A row of rubber fins on a glove's index knuckle needs a cover that hides its base. Measure back from the row's front end. The base is level, 35 mm long and 12.5 wide, on a sole 18 wide and 0.5 thick. Its top is 2.1 mm above the sole's underside, from which all heights count. It is rubber for the first 24 mm and rigid nylon behind. Five oval necks rise from it, all 10.8 mm across. Four are 3.4 thick, at 3, 9, 15 and 21 mm. The fifth, at 27, is rigid and 5.0 thick. Above the necks the fins widen to 13.6 mm. On the little finger's side an air socket stands 4 mm high from 16.3 to 23.4 mm, 7.3 off centre, and its 1.6 mm line runs on behind it, 2.3 mm up and drifting outward. On the thumb's side another line, 2 mm up, slants out over the edge within about 6 mm. The knuckle bends 90° under all this. 20 a year.

The cover has to bend with the knuckle and let the fins move, so I use mesh, 0.5 mm thick and cut flat. It is 35 × 18 mm, as long as the base and as wide as the sole, so it hides both, except at the notches, where the base's outer 1.25 mm and the sole's margin show.

Each neck gets an oval slot with 0.2 mm of play: four of 11.0 × 3.6 mm and one of 11.0 × 5.2. The fins are wider than their slots. The rubber ones are pinched and drawn through, and the mesh stretches over the rigid one. The fins' wider bellies alone don't keep the cover down, since the notches leave some of the strips between the slots loose at one end. So, once the fins are through, it is bonded to the top of the base with flexible contact adhesive. Strips of 2.4 mm remain between the rubber fins' slots, 1.6 mm beside the rigid fin's and 1.2 mm at the front end.

Two notches make room for the socket and the lines. The one on the little finger's side runs from 15 mm to the rear end at 35 mm, and the one on the thumb's side takes the first 6 mm. Both reach in to 5 mm from the centre line, so they open the ends of four slots, the rigid fin's among them. That makes threading easier.

The notch on the little finger's side is longer than the socket needs, at both ends. If it started at 15.9 mm, just ahead of the socket, only 0.12 mm of mesh would part it from the slot at 15 mm, and that would tear. So it starts at 15 mm and opens that slot too. If it stopped at 30 mm, the socket's line, 1.5 to 3.1 mm up and about 8 to 9 mm off centre, would run through the margin behind it, 2.1 to 2.6 mm up. So it runs out at the rear end.

The part in CadQuery (millimetres):

```python
"""Index strip, notched for the air socket and the lines.
X points forward from 12 mm behind the row's front end, Y to the little finger's side, and Z up from the sole's underside.
The row's own places count from its front end, and are negative toward the rear."""

import cadquery as cq

FILM = 0.5  # thickness of the strip's mesh
SEAM = 0.4  # how far the notches reach in past the necks' ends
FLANGE_TOP = 2.1
SOLE_W = 18
PORT_D = 3.4
NECK_L, NECK_T, STOP_WAIST, SLOT_PLAY = 10.8, 3.4, 0.6, 0.2
FAT = 5.6
LEAD_IN = 6
ROW_START, ROW_END = -24, 0
ROW_FINS = (-21, -15, -9, -3)
ROW_SIDE = 1  # of the inlet
INDEX_ANCHOR = -35
ANCHOR_FIN = -27

# A row's pieces have their origin on the track, in the row's middle.
row_origin = (ROW_START + ROW_END) / 2

slots = [(s, NECK_T, NECK_L) for s in ROW_FINS] + [(ANCHOR_FIN, FAT - STOP_WAIST, NECK_L)]
# The socket's notch starts in the middle of a slot, so that no sliver is left between them, and runs out at the rear end, clear of the line.
notches = [(ROW_SIDE, INDEX_ANCHOR - 1, ROW_FINS[1]), (-ROW_SIDE, ROW_END - LEAD_IN, ROW_END + 1)]

cover = (
    cq.Workplane("XY", origin=(INDEX_ANCHOR - row_origin, 0, FLANGE_TOP))
    .box(ROW_END - INDEX_ANCHOR, SOLE_W, FILM, centered=(False, True, False))
)
for s, along, wide in slots:
    cover = cover.cut(
        cq.Workplane("XY", origin=(s - row_origin, 0, 0))
        .ellipse((along + SLOT_PLAY) / 2, (wide + SLOT_PLAY) / 2)
        .extrude(2 * FLANGE_TOP)
    )
for side, start, end in notches:
    cover = cover.cut(
        cq.Workplane("XY", origin=(start - row_origin, side * (NECK_L / 2 - SEAM + PORT_D), -1))
        .box(end - start, 2 * PORT_D, 3 * FLANGE_TOP, centered=(False, True, False))
    )

result = cover
```
